- Keeps coolant mist out of a belt room on the side of a robot's forearm, under a thin plastic cover.
- The forearm has an oval lip: ends of radius 43.4 mm, 268 mm between their centres. Outside the lip is a flat ledge, reaching to about radius 47.8.
- The cover slips over the lip. Its rim, from about radius 44.1 to 46.8, stops 2 mm above the ledge.
- Four small screws go sideways through the cover's skirt into the lip. They hold the cover in place but don't pull it down.
- The cover comes off whenever the belt is serviced.
- 800 a year.

The screws don't clamp the cover down, so whatever fills the 2 mm gap must seal at very low pressure. Solid rubber would push the thin cover up or bow it between its screws. Closed-cell foam, 3 mm thick, squeezes by a third and still keeps mist out, since its cells don't soak.

The ring follows the lip's oval. Its inner edge has radius 43.5, which is 0.1 mm clear of the lip, so the lip locates it without glue. Its outer edge has radius 47, just outside the cover's rim and inside the ledge. That leaves a band 3.5 mm wide, with the whole rim bearing on it.

It is laser cut from sheet, which needs no tool. There are no screw holes, because the screws pass above it.

CAD program (build123d, mm):

```python
"""Cover gasket."""

import math
from build123d import *

ADD = Mode.ADD
CUT = Mode.SUBTRACT
FOREARM_LENGTH = 620
FOAM_T = 3
FORK_BACK = 352
FORK_R = 48
FORK_SPAN = FOREARM_LENGTH - FORK_BACK
LIP_R = 43.4


def tan(degrees):
    return math.tan(math.radians(degrees))


def oval(span, r, x=0, y=0, angle=0):
    with BuildSketch(mode=Mode.PRIVATE) as sketch:
        with Locations((x, y)):
            SlotCenterToCenter(span, 2 * r, rotation=angle)
    return sketch.sketch


def slab(sketch, z0, z1, plane=Plane.XY, mode=ADD, draft=0):
    """Extrudes a sketch from z0 to z1 of the plane; it narrows by the draft on the way."""
    if draft:
        face = sketch.face()
        narrow = Face(face.outer_wire().offset_2d(-abs(z1 - z0) * tan(draft), kind=Kind.INTERSECTION))
        return loft([plane.offset(z0) * face, plane.offset(z1) * narrow], ruled=True, mode=mode)
    return extrude(plane.offset(z0) * sketch, abs(z1 - z0), dir=plane.z_dir * (1 if z1 > z0 else -1), mode=mode)


with BuildPart() as gasket:
    slab(oval(FORK_SPAN, FORK_R - 1), 0, FOAM_T)
    slab(oval(FORK_SPAN, LIP_R + 0.1), 0, FOAM_T, mode=CUT)

result = gasket.part
```
